Two round openings under a robot's link have to be closed against dust and opened again at service. Each robot takes two covers, so 1,200 a year.

- Opening Ø62. Round it lies a recess Ø82, 3.5 deep from the link's underside.
- In the recess: four M3 threads on Ø72, evenly spaced.
- M3 button-head screws are used; their heads are Ø5.7 and 1.65 high.
- Nothing may stand below the link's underside.
- There is no load but handling. The cover is in sight on a painted robot and must weigh little, since it swings with the link.

A flat disc does the job, so it is laser-cut from 5052 sheet, tumbled and painted. Aluminium keeps the moving mass down, and no tool has to be paid for.

The thickness follows from the recess. Sheet of 1.5 mm and a head of 1.65 mm make 3.15 mm, which stays 0.35 mm inside the 3.5 mm depth. With 2 mm sheet the heads would stand out.

The disc is Ø81, so it has 0.5 mm of play all round in the Ø82 recess, enough to take paint on both parts. Four Ø3.4 holes on Ø72 leave 2.8 mm to the disc's edge and 3.3 mm to the opening. The cover is the same in all four positions and either way up.

The part in FreeCAD (millimetres):

```python
"""Link cover."""

import math
import FreeCAD as App
import Part
from FreeCAD import Vector

CLEAR = {3: 3.4, 4: 4.5, 5: 5.5, 6: 6.6, 8: 9}
SHEET = 1.5
HATCH_SEAT = 82
HATCH_PCD = 72


def ring(pcd, count, start=0, at=(0, 0)):
    """Places on a bolt circle."""
    return [(at[0] + pcd / 2 * math.cos(a), at[1] + pcd / 2 * math.sin(a)) for a in (math.radians(start + 360 * k / count) for k in range(count))]


HATCH_HOLES = ring(HATCH_PCD, 4, 45)

cover = Part.makeCylinder(HATCH_SEAT / 2 - 0.5, SHEET)
for x, y in HATCH_HOLES:
    cover = cover.cut(Part.makeCylinder(CLEAR[3] / 2, SHEET + 2, Vector(x, y, -1)))

result = cover
Part.show(result)
```
